At a robot's elbow a hollow steel post stands still in the lower link while the upper link turns round it. A belt from this part keeps the hand's heading. Heights are from the top of the bearing round the post.
- Post: Ø15 outside, Ø11 inside, ends at 14.5. A plastic liner fills its bore and must stay whole.
- Bearing: inner ring Ø17.9 at its face; the outer ring must stay free.
- Belt: AT3, 15 wide, from 3.75 to 18.75. The wrist has 56 teeth and must turn half as far as the elbow.
- A belt flange, Ø27.5 × 2, is pressed on below the belt, in a Ø29 hole.
- A turning cable guide above: tray at 19.5, with a Ø16.6 funnel that comes down to 15.
- Pull 645 N. The angle must never slip.
- 150 pieces a year.

Half the wrist's teeth gives 28, or Ø26.3 over the tips. It is turned from 6061-T6 bar and the grooves are hobbed.

The torque is 645 N × 13.4 mm = 8.6 N m. There is no room for a key in a 2 mm post wall, so the pulley is bonded on and held by three radial Ø3 dowels. Each carries 8.6 / (3 × 0.0075) = 380 N, which is 54 MPa of shear. Their holes run in through the middle of a tooth, and the dowels end below the grooves and short of the liner.

At the bottom a Ø17.8 foot, 1 mm high, touches the bearing's inner ring alone. Above it a Ø22 neck takes the pressed flange.

The teeth reach up to 19, higher than the post. A Ø18 well in the top, 4.5 mm deep, lets the guide's funnel turn inside with 0.7 mm all round.

The model, in FreeCAD:

```python
"""Post pulley. It is bonded to the post with retaining compound, and pinned; the guide's funnel turns in its well."""

import math
import FreeCAD as App
import Part
from FreeCAD import Vector

LINK = 182.9
ELBOW_TOP = 750
POST_TOP = 764.5
POST_PIN_Z = 760
FUNNEL_WELL = 18
TOOTH_PITCH, GROOVE_W, GROOVE_DEEP, FLANK = 3, 1.6, 1, 25  # AT3: the groove's floor, its depth and its flanks' angle
BELT_BACK, BELT_LAND = 0.6, 0.2
OUTER_IDLER = (12, 21, 5)
IDLER_X = 98
OUTER_BELT = dict(teeth=166, big=56, small=28, width=15, face=15.5, z=753.5, idlers=1, idler_d=OUTER_IDLER[1])
TIGHT = 0.02
ORIGIN, AXIS_Z = Vector(0, 0, 0), Vector(0, 0, 1)


def half_section(corners, datum=0):
    """Half of a turned piece, from corners (diameter, height) or (diameter, height, chamfer)."""
    plain = [Vector(c[0] / 2, 0, c[1] - datum) for c in corners]
    points = []
    for k, (corner, here) in enumerate(zip(corners, plain)):
        beside = (plain[k - 1], plain[(k + 1) % len(plain)])
        points += [here + (other - here).normalize() * corner[2] for other in beside] if len(corner) > 2 else [here]
    return Part.Face(Part.makePolygon(points + points[:1]))


def pitch_radius(teeth):
    return teeth * TOOTH_PITCH / (2 * math.pi)


def belt_stretches(belt, idler_y):
    """The pitch line, clockwise: for each wheel its centre, signed radius, angle of arrival, wrap and the run that follows."""
    idlers = [(IDLER_X, side * idler_y, -belt["idler_d"] / 2 - BELT_BACK) for side in (1, -1)[:belt["idlers"]]]
    wheels = [(0, 0, pitch_radius(belt["big"])), idlers[0], (LINK, 0, pitch_radius(belt["small"])), *idlers[1:]]
    runs = []
    for (x0, y0, r0), (x1, y1, r1) in zip(wheels, wheels[1:] + wheels[:1]):
        apart = math.hypot(x1 - x0, y1 - y0)
        runs.append((math.atan2(y1 - y0, x1 - x0) + math.acos((r0 - r1) / apart), math.sqrt(apart ** 2 - (r0 - r1) ** 2)))
    return [(x, y, r, runs[k - 1][0], (math.copysign(1, r) * (runs[k - 1][0] - runs[k][0])) % math.tau * abs(r), runs[k][1]) for k, (x, y, r) in enumerate(wheels)]


def idler_y(belt):
    """Where the idlers take up all of the belt's slack."""
    tight, slack = 0, 30
    for _ in range(40):
        y = (tight + slack) / 2
        length = sum(wrap + run for *_, wrap, run in belt_stretches(belt, y))
        tight, slack = (y, slack) if length > belt["teeth"] * TOOTH_PITCH else (tight, y)
    return y


def groove_turn(belt, wheel):
    """The angle of one groove of the "big" or "small" pulley, in step with the belt's teeth."""
    stretches = belt_stretches(belt, idler_y(belt))
    before = stretches[:2] if wheel == "small" else []
    _, _, r, arrival, *_ = stretches[len(before)]
    return round(math.degrees(arrival + sum(wrap + run for *_, wrap, run in before) / r) % (360 / belt[wheel]), 2)


def pulley_d(teeth):
    return round(2 * (pitch_radius(teeth) - BELT_LAND), 2)


def grooves(belt, wheel, datum):
    high = GROOVE_DEEP + 0.2
    floor = pulley_d(belt[wheel]) / 2 - GROOVE_DEEP
    half_floor = GROOVE_W / 2
    half_mouth = half_floor + high * math.tan(math.radians(FLANK))
    z = belt["z"] - datum
    points = [Vector(floor, -half_floor, z), Vector(floor + high, -half_mouth, z),
              Vector(floor + high, half_mouth, z), Vector(floor, half_floor, z)]
    groove = Part.Face(Part.makePolygon(points + points[:1])).extrude(Vector(0, 0, belt["face"]))
    start = groove_turn(belt, wheel)
    return [groove.rotated(ORIGIN, AXIS_Z, start + k * 360 / belt[wheel]) for k in range(belt[wheel])]


def belt_top(belt):
    return belt["z"] + belt["face"]


POST_PIN_TURNS = [groove_turn(OUTER_BELT, "small") + round((tooth + 0.5) * 360 / OUTER_BELT["small"], 2) for tooth in (0, 9, 19)]  # each through the middle of a tooth

teeth, low, top = pulley_d(OUTER_BELT["small"]), OUTER_BELT["z"], belt_top(OUTER_BELT)
part = half_section([(15, ELBOW_TOP, 0.2), (17.8, ELBOW_TOP), (17.8, ELBOW_TOP + 1), (22, ELBOW_TOP + 1, 0.3), (22, low), (teeth, low), (teeth, top, 0.3),
                     (FUNNEL_WELL, top, 0.3), (FUNNEL_WELL, POST_TOP), (15, POST_TOP)], ELBOW_TOP).revolve(ORIGIN, AXIS_Z, 360)
part = part.cut(grooves(OUTER_BELT, "small", ELBOW_TOP))

pin_hole = Part.makeCylinder((3 - TIGHT) / 2, 7, Vector(teeth / 2 - 6, 0, POST_PIN_Z - ELBOW_TOP), Vector(1, 0, 0))
part = part.cut([pin_hole.rotated(ORIGIN, AXIS_Z, turn) for turn in POST_PIN_TURNS])

result = part.removeSplitter()
Part.show(result)
```
